- Front cover of a mobile robot. It carries a charging socket, a stop button and two status lights.
- Datum: x forward from the cover's rear plane, y to the left from the centre, z from the deck's top.
- Rear plane 780 wide; front no further than x 125. A lip closes the top at z 100.
- The deck ends at x 82, and no gap should show ahead of it from the front.
- A folded back of 3 mm 5052 stands at the rear plane, from z 0 to 100. It is welded to the cover's two ends, is held to the deck by two M4 screws, and carries the lip.
- Keep out of the left corner beyond y 308 ahead of the deck's edge and below z 0: a scanner bracket is there.
- Socket: opening 56 x 80 at y -170, z 37; M3 screws on 70 x 80.
- Button: 22 mm hole at y 190, z 52.
- Lights: 150 x 48, M3 screws 132 apart, centred at z 70. They must be seen from ahead and from the side.
- Loads are a hand on the button and the charging plug.
- 100 a year, indoors.

Lights that show both ahead and to the side want slanted faces, while socket and button want a flat one. One strip of 3 mm 5052 with two bends gives all three: a front 480 wide at x 120, and a wing on each side that runs back to the full 780. Each wing is 192 long, enough for a 150 mm light. The alloy folds well, and laser and brake need no tool of their own at this volume.

The front drops to z -73 and covers the gap ahead of the deck. The wings drop with it only for their first 53 mm. From there back, 5 mm ahead of the deck's edge, they end at deck level, so they stand on the deck and leave the scanner's corner free.

Lights and socket screw into M3 threads cut straight into the sheet, which gives six turns. Each wing also has a 10 mm hole for the light's lead.

The part in OpenSCAD (millimetres):

```openscad
// Nose. The brief's datum lies at x 1218, y 0, z 238 here.

$fn = 96;
eps = 0.01;

SIDES = [-1, 1];  // right, left
HALF_WIDTH = 390;
FRONT_X = 1300;
DECK_Z = 238;
NOSE_BUTTON = [190, 290];
NOSE_X0 = 1218;
NOSE_X1 = 1338;
NOSE_FRONT_Y = 240;
NOSE_Z0 = 165;
LIP_Z = 338;
SHEET_T = 3;
BEND_R = 4;  // inside radius
NOSE_ANGLE = atan2(NOSE_X1 - NOSE_X0, HALF_WIDTH - NOSE_FRONT_Y);
NOSE_LIGHT_Z = 308;
PORT_Y = -170;
PORT_Z = 275;
PORT_W = 56;
PORT_H = 80;
LIGHT_SCREW = 66;
BEND_STEPS = 16;

function polar(r, angle, x = 0, y = 0) = [x + r * cos(angle), y + r * sin(angle)];

function arc(r, from, to, x, y) =
    [for (i = [0 : BEND_STEPS]) polar(r, from + (to - from) * i / BEND_STEPS, x, y)];

// The section of the sheet: its outer face, then its inner face back again.
module folded() {
    outer_r = BEND_R + SHEET_T;
    bend_x = NOSE_X1 - outer_r;
    bend_y = NOSE_FRONT_Y - outer_r * tan(NOSE_ANGLE / 2);
    polygon(concat(
        [[NOSE_X0, -HALF_WIDTH]],
        arc(outer_r, -NOSE_ANGLE, 0, bend_x, -bend_y),
        arc(outer_r, 0, NOSE_ANGLE, bend_x, bend_y),
        [[NOSE_X0, HALF_WIDTH]],
        [polar(-SHEET_T, NOSE_ANGLE, NOSE_X0, HALF_WIDTH)],
        arc(BEND_R, NOSE_ANGLE, 0, bend_x, bend_y),
        arc(BEND_R, 0, -NOSE_ANGLE, bend_x, -bend_y),
        [polar(-SHEET_T, -NOSE_ANGLE, NOSE_X0, -HALF_WIDTH)]
    ));
}

module block(x0, x1, y0, y1, z0, z1) {
    translate([min(x0, x1), min(y0, y1), min(z0, z1)])
        cube([abs(x1 - x0), abs(y1 - y0), abs(z1 - z0)]);
}

// Flat holes that go so deep under the plane.
module sunk(d, depth, points = [[0, 0]]) {
    for (p = points)
        translate([p[0], p[1], -depth - eps])
            cylinder(d = d, h = depth + 2 * eps);
}

LIGHT_HOLES = [for (s = SIDES) [s * LIGHT_SCREW, 0]];
PORT_HOLES = [for (i = SIDES, j = SIDES) [PORT_Y + i * (PORT_W / 2 + 7), PORT_Z + j * PORT_H / 2]];
WING_L = (HALF_WIDTH - NOSE_FRONT_Y) / cos(NOSE_ANGLE);

// On the outer face of a wing, at its light: x along the wing, y up, z outwards.
module on_wing(s) {
    translate([(NOSE_X0 + NOSE_X1) / 2, s * (HALF_WIDTH + NOSE_FRONT_Y) / 2, NOSE_LIGHT_Z])
        rotate([90, 0, 90 + s * NOSE_ANGLE])
            children();
}

step = WING_L / 2 - (NOSE_X1 - FRONT_X - 5) / sin(NOSE_ANGLE);  // where a wing drops past the deck's edge

difference() {
    translate([0, 0, NOSE_Z0])
        linear_extrude(height = LIP_Z - NOSE_Z0)
            folded();

    for (s = SIDES)
        on_wing(s) {
            block(-s * step, s * WING_L, -LIP_Z, DECK_Z - NOSE_LIGHT_Z, -SHEET_T - eps, eps);
            sunk(3, SHEET_T, LIGHT_HOLES);
            sunk(10, SHEET_T);
        }

    block(NOSE_X1 - SHEET_T - eps, NOSE_X1 + eps,
          PORT_Y - PORT_W / 2, PORT_Y + PORT_W / 2,
          PORT_Z - PORT_H / 2, PORT_Z + PORT_H / 2);

    translate([NOSE_X1, 0, 0])
        rotate([90, 0, 90]) {
            sunk(3, SHEET_T, PORT_HOLES);
            sunk(22.3, SHEET_T, [NOSE_BUTTON]);  // IEC 60947 22 mm button
        }
}
```
